- Catches leaks under a grinder's hollow base and under the water valves behind it, and holds them for a leak sensor. Required: 12 L.
- Datum: floor, machine's midplane, front face.
- Base: flat underside at 70 mm height, 240 mm to either side, from 56 to 1384 mm behind the front face. It is open below.
- Threads in the base: M5, 231 mm to either side, at 170, 760 and 1260 mm.
- Feet: M20 nuts, 30 mm across flats, against the base's underside 248 mm to either side, at 95, 540 and 1340 mm.
- Valves and their hoses: behind the base, as far as about 1660 mm.
- Room: down to 45 mm height, the lower edge of the panels around it; rearward to 1680 mm.
- The sensor, 30 mm across and 12 mm high, is glued inside.
- Water with silicon slurry. It comes off before a fork lifts the machine.
- 50 a year.

Only 25 mm of height is free, so the volume has to come from area. One tray runs under base and valves together.

- **Size:** 446 × 1608 mm, with its underside at 48 mm, 3 mm above the panels' lower edge. Filled 17 mm deep it holds 443 × 1605 × 17 mm³ = 12 L.
- **Lips:** the long sides turn outward under the base and take six M5 screws from below. With these out and the sensor's lead unplugged, the tray comes down. Once its lips are below the feet's nuts, it is drawn out between their M20 screws, which leave 476 mm. Lips as wide as the base, 480 mm, would be 4 mm too wide for that. They therefore end 236 mm either side of the midplane: at 472 mm the tray has 2 mm to spare on each side, and the 9.5 mm heads of M5 button screws still lie fully on the lips. Drawing it out is still to be tested.
- **Notches:** six cut-outs in the lips, 56 mm long, clear the nuts of the feet. They stop short of the side walls, so the tray stays tight.
- **Rear end:** 280 mm stands out behind the base, under the valves. Side walls and lips stiffen this length.
- **End walls:** they stop 1 mm below the base's underside.

It is laser cut from 1.5 mm 304 sheet and bent, its corners are welded tight, and it is passivated, because slurry may stand in it until someone looks. Walls that ended with their bends would stand 2.1 mm apart at each corner, too far for a tight weld in this sheet. Above the bends all four walls are therefore 1.3 mm longer at either end, so that they meet to 0.3 mm. Only at the bends themselves does a hole 1.5 mm high stay at each corner, which is filled with welding rod.

The model, in FreeCAD:

```python
"""Drip tray. Hangs under the base's open cores and the valves behind them, and holds 12 L. Its corners are welded"""

import math
import FreeCAD as App
import Part
from FreeCAD import Vector

X, Y, Z = Vector(1, 0, 0), Vector(0, 1, 0), Vector(0, 0, 1)

CLEARANCE = 5.5  # M5
SHEET = 1.5
FEET = [(x, y) for x in (-248, 248) for y in (95, 540, 1340)]
LIP_X = 236  # passes between the feet's M20 screws, which leave 476
TRAY_X, TRAY_Y, TRAY_Z = 223, (56, 1664), 48
TRAY_SCREWS = [(x, y) for x in (-TRAY_X - 8, TRAY_X + 8) for y in (170, 760, 1260)]


def outline(points, origin, u, v):
    """A face through (u, v) or (u, v, corner radius); rounded corners are square."""
    corners = [origin + u * p[0] + v * p[1] for p in points]
    bends = []
    for i, corner in enumerate(corners):
        r = points[i][2] if len(points[i]) > 2 else 0
        before = (corners[i - 1] - corner).normalize()
        after = (corners[(i + 1) % len(corners)] - corner).normalize()
        middle = corner + (before + after) * (r * (1 - math.sqrt(0.5)))
        bends.append((corner + before * r, middle, corner + after * r, r))
    edges = []
    for i, (start, middle, end, r) in enumerate(bends):
        edges.append(Part.LineSegment(bends[i - 1][2], start).toShape())
        if r:
            edges.append(Part.Arc(start, middle, end).toShape())
    return Part.Face(Part.Wire(edges))


def oblong(us, vs, r=0):
    return [(us[0], vs[0], r), (us[1], vs[0], r), (us[1], vs[1], r), (us[0], vs[1], r)]


def mirrored(half):
    """A whole outline from its other half."""
    return half + [(-p[0], *p[1:]) for p in reversed(half)]


def flange(start, end, out, up, leg, t=SHEET):
    """A square bend of inner radius t, beginning on the line start to end of the outer face."""
    profile = [(-t, 0), (2 * t, 0, 2 * t), (2 * t, leg), (t, leg), (t, t, t), (-t, t)]
    return outline(profile, start, out, up).extrude(end - start)


top, front, rear = 70, TRAY_Y[0] + 2 * SHEET, TRAY_Y[1] - 2 * SHEET

# The bottom, sides and rims are one folded sheet
outer = mirrored([(-LIP_X, top - SHEET), (-TRAY_X, top - SHEET, SHEET), (-TRAY_X, TRAY_Z, 2 * SHEET)])
inner = mirrored([(-LIP_X, top), (-TRAY_X + SHEET, top, 2 * SHEET), (-TRAY_X + SHEET, TRAY_Z + SHEET, SHEET)])
drip = outline(outer + inner[::-1], Y * front, X, Z).extrude(Y * (rear - front))

half = TRAY_X - 2 * SHEET
ends = [
    flange(Vector(-half, y, TRAY_Z), Vector(half, y, TRAY_Z), out, Z, top - TRAY_Z - 1)
    for y, out in ((front, Y * -1), (rear, Y))
]
# Above their bends the walls are longer, and meet at the corners for welding
low, corner = TRAY_Z + 2 * SHEET, SHEET + 0.2
walls = [
    Part.makeBox(2 * (TRAY_X - corner), SHEET, top - 1 - low, Vector(corner - TRAY_X, y, low))
    for y in (TRAY_Y[0], TRAY_Y[1] - SHEET)
]
walls += [
    Part.makeBox(SHEET, TRAY_Y[1] - TRAY_Y[0] - 2 * corner, top - 2 * SHEET - low, Vector(x, TRAY_Y[0] + corner, low))
    for x in (-TRAY_X, TRAY_X - SHEET)
]
drip = drip.multiFuse(ends + walls).removeSplitter()

# Cutouts for the feet, and clearance holes for the screws
below, through = top - SHEET - 1, Z * (SHEET + 2)
cuts = [
    outline(oblong((x - 20, x + 20), (y - 28, y + 28), 3), Z * below, X, Y).extrude(through)
    for x, y in FEET
]
cuts += [Part.makeCylinder(CLEARANCE / 2, SHEET + 2, Vector(x, y, below)) for x, y in TRAY_SCREWS]
drip = drip.cut(cuts)

result = drip
Part.show(result)
```
